This is the fixed foot of a welding robot, 3,000 a year. Datum: floor under the swivel axis, x forward, z up.

- Floor: four M16 at x, y = ±130.
- Swivel reducer: seat at z 100, pilot 150 × 4, twelve M8 on 122 from below.
- Cable tube: pilot 72, flange 98 against z 84 from below, four M4 on 86.
- Stop pin: 20 mm, pressed 41 deep at x −160, mouth at z 133.
- Turning above: reducer case 186 across from z 105 and 222 from z 132, turret from z 154, a screw head at radius 148 to 172 down to z 142. A drain hole in the turret drips at radius 129.
- Two cable bundles, 18 and 20 thick, coil inside without touching. They need 270 mm across. Their reel has discs of 178 at z 17 and 45 and enters from below.
- At x −270: connector plate 189 × 130, welding socket M20, gas union M12. Ahead of them a cable entry frame needs a cut-out of 86 × 36.
- Also: floor plate 218 across at z 7, six M4 on 204; M10 grease drain from under the reducer; earth screws M4 in the connector box and M6 on the foot; 4 mm hole for the zero gauge and M8 for the shipping bracket, both in the drum at z 140; two 12 mm floor dowels.

Peak loads: 1,200 N m swivel, 1,700 N m tilting. Spatter and splashes.

The cable room decides the process: a closed round tray with a ledge in it can only be cast round a core. So the base is sand-cast in iron, milled from below, above and behind, and painted.

The tray is 278 mm across. A ledge at z 41 to 46 parts it, which leaves 23 mm for the 20 mm bundle below and keeps the two apart. The hatch and the ledge's opening are 186 mm, so the 178 mm discs pass with 4 mm all round.

The foot is 300 mm square and 18 thick. Tilting over a corner is the worst case, and pulls one anchor with 1,700 / 0.368 = 4.6 kN. The reducer sits on a 16 mm deck. The drum wall is 8 mm and stops at z 150, 4 mm under the turret; its top is 286 across, so the stop screw passes 5 mm outside it. Over the neck, which is cast to z 140, the screw would have only 2 mm, and a sand casting can stand that much too high. So the screw's way over the neck, from radius 146 to 174, is milled from above at z 139. That gives the screw 3 mm and leaves 7 mm of the neck's roof.

A bulkhead 10 mm thick carries the entry frame and shuts the connector box off from the open tray.

The well round the reducer has a drain. Without it, what drips from the turret or splashes in over the drum could stand there up to z 136, where the M8 hole for the shipping bracket begins, and so over the reducer's gap at z 104 to 105. The drain is an 8 mm hole through the front of the drum at z 100, under the M8 hole and drilled from the same side. Its lowest edge is at z 96, 1 mm under the well's floor, so the water runs out before it reaches the gap; 9 mm of iron remain between the hole and the tray.

CAD program (CadQuery, mm):

```python
"""Base."""

import math
import cadquery as cq

FORE, AFT, LEFT, RIGHT, UP, DOWN = (cq.Vector(v) for v in ((1, 0, 0), (-1, 0, 0), (0, 1, 0), (0, -1, 0), (0, 0, 1), (0, 0, -1)))
STOCK = 3
DRAFT = 1.5
LEAD = 0.5  # lead-in chamfer
PITCH = {3: 0.5, 4: 0.7, 5: 0.8, 6: 1.0, 8: 1.25, 10: 1.5, 12: 1.0, 16: 2.0, 20: 1.5}  # M12 and M20 are fine threads
CLEARANCE = {3: 3.4, 4: 4.5, 5: 5.5, 6: 6.6, 8: 9, 10: 11, 16: 18}
COUNTERBORE = {3: 6.5, 4: 8, 5: 10, 6: 11, 8: 15, 10: 18, 16: 33}


class Screws:
    """A set of like screws. spots: under their heads; out: the way they come out; grip: what they clamp;
    sink: height of the counterbore; through: length of a thread that is tapped right through; washer: its share of the grip."""

    def __init__(self, name, spots, out, size, length, grip, sink=0, through=0, washer=0):
        self.name, self.spots, self.out = name, [cq.Vector(p) for p in spots], out
        self.size, self.length, self.grip = size, length, grip
        self.sink, self.through, self.washer = sink, through, washer

    def mouths(self):
        return [p - self.out * self.grip for p in self.spots]

    def holes(self):
        seats = [p - self.out * self.washer for p in self.spots]
        return Holes(self.name, seats, self.out, CLEARANCE[self.size], self.grip - self.washer + 0.5, sink=self.sink, sink_d=COUNTERBORE[self.size])

    def holes_from_behind(self):
        return Holes(self.name, self.mouths(), -self.out, CLEARANCE[self.size], self.grip - self.washer + self.sink + 0.5)

    def counterbores(self):
        seats = [p - self.out * self.washer for p in self.spots]
        return Holes(self.name, seats, self.out, CLEARANCE[self.size], 0, sink=self.sink, sink_d=COUNTERBORE[self.size])

    def spot_faces(self, d, sink):
        return Holes(self.name, self.mouths(), self.out, CLEARANCE[self.size], 0, sink=sink, sink_d=d)

    def threads(self, spot_face=0, sink=0, depth=0):
        pitch = PITCH[self.size]
        thread = self.through + 2 * pitch if self.through else self.length - self.grip + 2 * pitch
        return Holes(self.name, self.mouths(), self.out, self.size - pitch, depth or thread + 2 * pitch, self.size, thread, sink, spot_face)


class Holes:
    """Drilled holes from spots inward, tapped or reamed, under a counterbore."""

    def __init__(self, name, spots, out, d, depth, tap=0, thread=0, sink=0, sink_d=0):
        self.name, self.spots, self.out = name, spots, out
        self.d, self.depth, self.tap, self.thread = d, depth, tap, thread
        self.sink, self.sink_d = sink, sink_d

    def cutter(self):
        wall = [(self.d, -self.thread), (self.tap, -self.thread), (self.tap, 0)] if self.tap else [(self.d, 0)]
        top = [(self.sink_d, 0), (self.sink_d, self.sink), (0, self.sink)] if self.sink else [(0, 0)]
        profile = [(0, -self.depth), *([(self.d, -self.depth), *wall] if self.depth else []), *top]
        return cq.Compound.makeCompound([turned(profile, p, self.out).val() for p in self.spots])


class Bore:
    """A round seat that rises from the middle of its floor. mouth: height of its lead-in, on seats that fit."""

    def __init__(self, name, floor, out, d, height, mouth=0):
        self.name, self.floor, self.out = name, floor, out
        self.d, self.height, self.mouth = d, height, mouth

    def cutter(self):
        d, mouth = self.d, self.mouth
        wall = [(d, mouth - LEAD), (d + 2 * LEAD, mouth), (d + 2 * LEAD, self.height)] if mouth else [(d, self.height)]
        return turned([(0, 0), (d, 0), *wall, (0, self.height)], self.floor, self.out).val()


def polar(radius, degrees):
    return radius * math.cos(math.radians(degrees)), radius * math.sin(math.radians(degrees))


def bolt_circle(level, d, count, first=0):
    return [(*polar(d / 2, first + 360 * k / count), level) for k in range(count)]


def oblong(u0, u1, v0, v1, radius=0):
    return [(u0, v0, radius), (u1, v0, radius), (u1, v1, radius), (u0, v1, radius)]


def rounded_corners(corners):
    """For each corner (u, v, radius): the point itself, or start, middle and end of its arc."""
    result = []
    for before, here, after in zip(corners[-1:] + corners[:-1], corners, corners[1:] + corners[:1]):
        p, radius = cq.Vector(*here[:2]), here[2] if len(here) > 2 else 0
        if not radius:
            result.append([p])
            continue
        a, b = (cq.Vector(*before[:2]) - p).normalized(), (cq.Vector(*after[:2]) - p).normalized()
        half = a.getAngle(b) / 2
        result.append([p + a * (radius / math.tan(half)), p + (a + b).normalized() * (radius / math.sin(half) - radius), p + b * (radius / math.tan(half))])
    return result


def outline(workplane, corners):
    """A closed wire through corners (u, v) or (u, v, radius)."""
    stations = rounded_corners(corners)
    path = workplane.moveTo(stations[-1][-1].x, stations[-1][-1].y)
    for start, *arc in stations:
        path = path.lineTo(start.x, start.y)
        if arc:
            path = path.threePointArc(*arc)
    return path.close()


def prism(plane, corners, start, end, draft=0, edge=0):
    """An outline drawn at start and extruded square to its plane to end, narrowing by draft, with its top edge rounded."""
    body = outline(cq.Workplane(plane).workplane(offset=start), corners).extrude(end - start, taper=draft)
    return body.faces(">Z").edges().fillet(edge) if edge else body


def turned(profile, spot=(0, 0, 0), out=UP):
    """A profile (diameter, height) or (diameter, height, radius), revolved about the line from spot along out."""
    side = FORE if out.z else out.cross(UP)
    workplane = cq.Workplane(cq.Plane(spot, side, side.cross(out)))
    return outline(workplane, [(c[0] / 2, *c[1:]) for c in profile]).revolve(360, (0, 0), (0, 1))


def join(body, piece, radius):
    """Adds a piece to a casting, with a fillet along the seam between them."""
    old = cq.Compound.makeCompound(body.edges().vals() + piece.edges().vals())
    seam = body.union(piece).edges().filter(lambda e: cq.Vertex.makeVertex(*e.positionAt(0.5).toTuple()).distance(old) > 1e-3)
    return seam.fillet(radius)


def machine(part, *features):
    """Cuts the features into a part."""
    for feature in features:
        part = part.cut(feature.cutter(), clean=False)
    return part


S_REDUCER = {"output": 150, "spigot": 4}  # hollow cycloidal reducer 32.5:1, 490 N m, with angular contact main bearings
S_SEAL = (70, 85, 8)
S_PASSAGE = S_SEAL[0] + 2
STOP_PIN_D, STOP_PIN_LENGTH = 20, 60  # tough steel: in a crash at speed it bends, and is then replaced
BUFFER_D, BUFFER_H = 28, 19
GASKET_GAP = 0.8
EARTH_WASHER = 1
ANCHOR_WASHER = (17, 30, 3)
DOWEL_D = 4


def home_hole(spot, out):
    """One of two holes that stand in line across a joint at its zero, for a gauge with two pins."""
    return Holes("Home hole", [spot], out, DOWEL_D, 6)


def stop_holes(spots, out, sink, sink_d=BUFFER_D + 2):
    return Holes("Stop pin holes", spots, out, STOP_PIN_D, STOP_PIN_LENGTH - BUFFER_H, sink=sink, sink_d=sink_d)


FOOT, FOOT_H, ANCHOR_PITCH = 300, 18, 260
DRUM_D, DRUM_H, BASE_WALL = 294, 150, 8
BOX_BACK, BOX_FRONT, BOX_HALF, BOX_H = -270, -196, 128, 144
NECK_HALF, NECK_H = 92, 140
DECK_UNDER, S_FACE = 84, 100
HATCH_D, HATCH_SEAT = 186, 7
PANEL_T = 4
PANEL_Y = (-121, 68)
PANEL_X = BOX_BACK - GASKET_GAP
PANEL_WINDOW = oblong(PANEL_Y[0] + 17, PANEL_Y[1] - 17, 23, 119, 10)
BULKHEAD, ENTRY_YZ = (-158, -148), (-10, 46)
TRAY_D, DUCT_HALF = DRUM_D - 2 * BASE_WALL, NECK_HALF - BASE_WALL - 2
LEDGE_Z, LEDGE_BRIDGE = (41, 46), 12  # before the entry only a bridge is left of it, which leads one bundle up and the other down
ENTRY_FRAME = (120, 58, 17)
ENTRY_CUTOUT = (86, 36)
ENTRY_HOLES = (103, 32)
S_STOP_R, S_STOP_BOSS = 160, 56
S_HOME_WAY = cq.Vector(*polar(1, 45))
ANCHOR_TOP = FOOT_H - 2 + ANCHOR_WASHER[2]
ANCHORS = Screws("Anchor bolt", [(x * ANCHOR_PITCH / 2, y * ANCHOR_PITCH / 2, ANCHOR_TOP) for x in (1, -1) for y in (1, -1)], UP, 16, ANCHOR_TOP, ANCHOR_TOP, 4,
                 washer=ANCHOR_WASHER[2])  # drawn down to the floor only
S_OUTPUT_SCREWS = Screws("S carrier screw", bolt_circle(DECK_UNDER, 122, 12, 15), DOWN, 8, 30, S_FACE - DECK_UNDER)
S_TUBE_SCREWS = Screws("S tube screw", bolt_circle(DECK_UNDER - 4, 86, 4, 45), DOWN, 4, 12, 4)
HATCH_SCREWS = Screws("Floor plate screw", bolt_circle(HATCH_SEAT - 2, HATCH_D + 18, 6, 30), DOWN, 4, 8, 2)
PANEL_SCREWS = Screws("Connector plate screw", [(PANEL_X - PANEL_T, y, z) for y in (-111, -55, 2, 58) for z in (14, 128)], AFT, 4, 12, PANEL_T + GASKET_GAP)
ENTRY_SCREWS = Screws("Entry frame screw, thread lock",
                      [(BULKHEAD[0] - ENTRY_FRAME[2], ENTRY_YZ[0] + y * ENTRY_HOLES[0] / 2, ENTRY_YZ[1] + z * ENTRY_HOLES[1] / 2) for y in (-1, 1) for z in (-1, 1)],
                      AFT, 5, 25, ENTRY_FRAME[2], through=BULKHEAD[1] - BULKHEAD[0])
BASE_EARTH_SCREW = Screws("Base earth screw", [(1.5 - S_STOP_R - S_STOP_BOSS / 2 - EARTH_WASHER, 0, 98)], AFT, 4, 10, EARTH_WASHER)  # with its lug it enters 8
GALLERY_Z = (DECK_UNDER + S_FACE) / 2
S_DRAIN = Screws("S drain plug", [(0, 145, GALLERY_Z)], LEFT, 10, 10, 0)
S_GALLERY = [S_DRAIN.threads(depth=100), Holes("Grease well", [(0, 49, S_FACE - 2)], UP, 6, S_FACE - 2 - GALLERY_Z, sink=3, sink_d=20)]
BASE_HOME = home_hole(S_HOME_WAY * 144 + UP * (DRUM_H - 10), S_HOME_WAY)
BASE_SHIPPING_WAY = cq.Vector(*polar(1, 7))
BASE_SHIPPING_HOLE = Screws("Shipping bracket screw", [BASE_SHIPPING_WAY * 144 + UP * (DRUM_H - 10)], BASE_SHIPPING_WAY, 8, 12, 0, through=BASE_WALL + 3).threads()
WELL_DRAIN = Holes("Well drain", [BASE_SHIPPING_WAY * 146 + UP * S_FACE], BASE_SHIPPING_WAY, 8, 20)  # it cuts 1 into the floor of the reducer's well
FOOT_EARTH_SCREW = Screws("Foot earth screw", [(-80, -139, FOOT_H - 1)], UP, 6, 10, 0)
S_STOP = stop_holes([(-S_STOP_R, 0, NECK_H - 7)], UP, 9)
BASE_UNDERSIDE = [
    Bore("Floor plate recess", (0, 0, HATCH_SEAT), DOWN, HATCH_D + 34, HATCH_SEAT + 1),
    Bore("Screw face", (0, 0, DECK_UNDER), DOWN, 180, STOCK + 1),
    Bore("O-ring lead-in", (0, 0, DECK_UNDER + 3), DOWN, S_PASSAGE, 4, 3),
    Holes("Dowel holes", [(x, y, 0) for x, y in ((-102, -132), (102, 132))], DOWN, 12, FOOT_H + 1),
    ANCHORS.holes_from_behind(), S_OUTPUT_SCREWS.holes(), S_TUBE_SCREWS.threads(), HATCH_SCREWS.threads()]
BASE_TOP = [
    Bore("Deck", (0, 0, S_FACE + S_REDUCER["spigot"]), UP, 196, STOCK + 1),
    Bore("S reducer seat", (0, 0, S_FACE), UP, S_REDUCER["output"], 5, S_REDUCER["spigot"]),
    Bore("Cable tube bore", (0, 0, DECK_UNDER - 1), UP, S_PASSAGE, 18, 17),
    ANCHORS.counterbores(), FOOT_EARTH_SCREW.threads(14, 3), S_STOP, S_GALLERY[1]]
BASE_BACK = [PANEL_SCREWS.threads(), BASE_EARTH_SCREW.spot_faces(12, 3)]
JIG_HOLES = Holes("Fixture holes", [(x, y, FOOT_H) for x, y in ((102, -132), (-102, 132), (132, 102), (-132, -104))], UP, 6.6, FOOT_H)
WELD_SOCKET = (86, 44)
GAS_UNION = (86, 84)
WELD_SOCKET_D = 20
GAS_UNION_D = 12
BOX_WALL = 14
SOCKET_THREADS = [Holes("Socket thread", [(BOX_BACK, *spot)], AFT, d - PITCH[d], BOX_WALL + 7, d, BOX_WALL + 4) for spot, d in ((WELD_SOCKET, WELD_SOCKET_D), (GAS_UNION, GAS_UNION_D))]
BASE_DRILLED = [*SOCKET_THREADS, BASE_EARTH_SCREW.threads(), ENTRY_SCREWS.threads(), S_GALLERY[0], BASE_HOME, BASE_SHIPPING_HOLE, WELL_DRAIN]


def base_form():
    half = FOOT / 2
    form = prism("XY", oblong(-half, half, -half, half, 12), -STOCK, FOOT_H, DRAFT, 3)
    form = form.union(prism("XY", oblong(BOX_FRONT - 20, -half + 20, 3 - BOX_HALF, BOX_HALF - 3, 6), -STOCK, FOOT_H, DRAFT, 3))
    form = join(form, turned([(0, 4), (DRUM_D, 4), (DRUM_D - 8, DRUM_H, 2), (0, DRUM_H)]), 5)
    form = form.union(prism("XY", oblong(BOX_FRONT - 20, -90, -NECK_HALF, NECK_HALF, 14), 4, NECK_H, DRAFT, 12))
    form = join(form, prism("XY", oblong(BOX_BACK - 2 * STOCK, BOX_FRONT, -BOX_HALF, BOX_HALF, 9), -STOCK, BOX_H, 1, 5), 5)
    # the reducer's well, with a raised deck
    well, deck = DRUM_D - 8 - 2 * BASE_WALL, S_FACE + S_REDUCER["spigot"] + STOCK
    form = form.cut(turned([(0, deck), (184, deck), (192, S_FACE - 3, 4), (well - 4, S_FACE - 3, 6), (well, DRUM_H + 1), (0, DRUM_H + 1)]))
    form = form.union(prism("XY", oblong(-12, 12, 86, well / 2 + 3, 3), GALLERY_Z, S_FACE + 3, 8))  # a rib over the grease gallery
    for x, y, _ in JIG_HOLES.spots:  # room for the fixture's screw heads
        form = form.cut(turned([(0, -STOCK), (22, -STOCK), (19, 7, 2), (0, 7)], (x, y, 0)))
    return form


def tray_bay():
    """The room between the bulkhead and the loop tray."""
    under, over = LEDGE_Z
    side = [(DUCT_HALF, FOOT_H, 6), (DUCT_HALF, under, 3), (DUCT_HALF - 8, under, 2), (DUCT_HALF - 8, over, 2), (DUCT_HALF, over, 3), (DUCT_HALF, DECK_UNDER - STOCK - 2, 10)]
    bay = prism("YZ", side + [(-y, z, radius) for y, z, radius in reversed(side)], BULKHEAD[1], -60)
    return bay.cut(turned([(0, under), (HATCH_D + 2 * LEDGE_BRIDGE, under, 2), (HATCH_D + 2 * LEDGE_BRIDGE, over, 2), (0, over)]))


def base_core():
    """The room for the cables, from the connector box to the foot of the tube."""
    roof, (under, over) = DECK_UNDER - STOCK, LEDGE_Z
    entry_y, entry_z = ENTRY_YZ
    width, height = ENTRY_CUTOUT
    return (
        prism("XY", oblong(BOX_FRONT - 30, -132, BASE_WALL - NECK_HALF, NECK_HALF - BASE_WALL, 10), 9, NECK_H - BASE_WALL, DRAFT, 6)
        .cut(cq.Workplane("XY", origin=(0, 0, roof)).circle((DRUM_D - 4) / 2).extrude(60))
        .cut(cq.Workplane("XY", origin=(-S_STOP_R, 0, roof)).circle(S_STOP_BOSS / 2).extrude(60))
        .union(prism("YZ", oblong(-DUCT_HALF, DUCT_HALF, 10, roof - 2, 10), BOX_FRONT - 30, BULKHEAD[0]))
        .cut(prism("XY", oblong(BULKHEAD[0], 0, -100, 100), 0, roof + 6))
        .union(turned([(0, -30), (HATCH_D - 2, -30), (HATCH_D, -STOCK), (HATCH_D, FOOT_H, 3), (TRAY_D, FOOT_H, 6), (TRAY_D - 1, under, 4), (HATCH_D, under, 2), (HATCH_D, over, 2), (TRAY_D - 2, over, 4),
                       (TRAY_D - 4, roof + 6, 6), (190, roof + 6, 4), (176, roof), (S_PASSAGE - 8, roof), (S_PASSAGE - 10, S_FACE + 30), (0, S_FACE + 30)]))
        .union(tray_bay())
        .cut(prism("XY", oblong(-10, 10, 80, TRAY_D / 2 + 3, 3), S_FACE, roof))
        .union(prism("YZ", oblong(entry_y - width / 2, entry_y + width / 2, entry_z - height / 2, entry_z + height / 2, 6), BULKHEAD[0] - 1, BULKHEAD[1] + 1))
        .union(prism("XY", oblong(BOX_BACK + BOX_WALL, BOX_FRONT - BASE_WALL, BASE_WALL - BOX_HALF, BOX_HALF - BASE_WALL, 8), 9, BOX_H - BASE_WALL, 1, 4))
        .union(prism("YZ", PANEL_WINDOW, BOX_BACK - 40, BOX_BACK + 20))
    )


base = base_form().cut(base_core())
# the milled faces: foot and connector face
base = base.cut(prism("XY", oblong(BOX_BACK - 10, FOOT / 2 + 8, -FOOT / 2 - 8, FOOT / 2 + 8), 0, -2 * STOCK), clean=False)
base = base.cut(prism("YZ", oblong(-BOX_HALF - 4, BOX_HALF + 4, -4, BOX_H + 4), BOX_BACK, BOX_BACK - 2 * STOCK - 1), clean=False)
base = machine(base, *BASE_UNDERSIDE, *BASE_TOP, *BASE_BACK, *BASE_DRILLED, JIG_HOLES)
inner, outer, level = 2 * (S_STOP_R - 14), 2 * (S_STOP_R + 14), NECK_H - 1  # the way of the turret's stop screw over the neck
base = base.cut(turned([(inner, level), (outer, level), (outer, DRUM_H), (inner, DRUM_H)]), clean=False)
gallery = S_GALLERY[0]  # it ends in the drill's point
base = base.cut(turned([(0, 0), (gallery.d, 0), (0, 0.3 * gallery.d)], gallery.spots[0] + RIGHT * gallery.depth, RIGHT), clean=False)

result = base
```
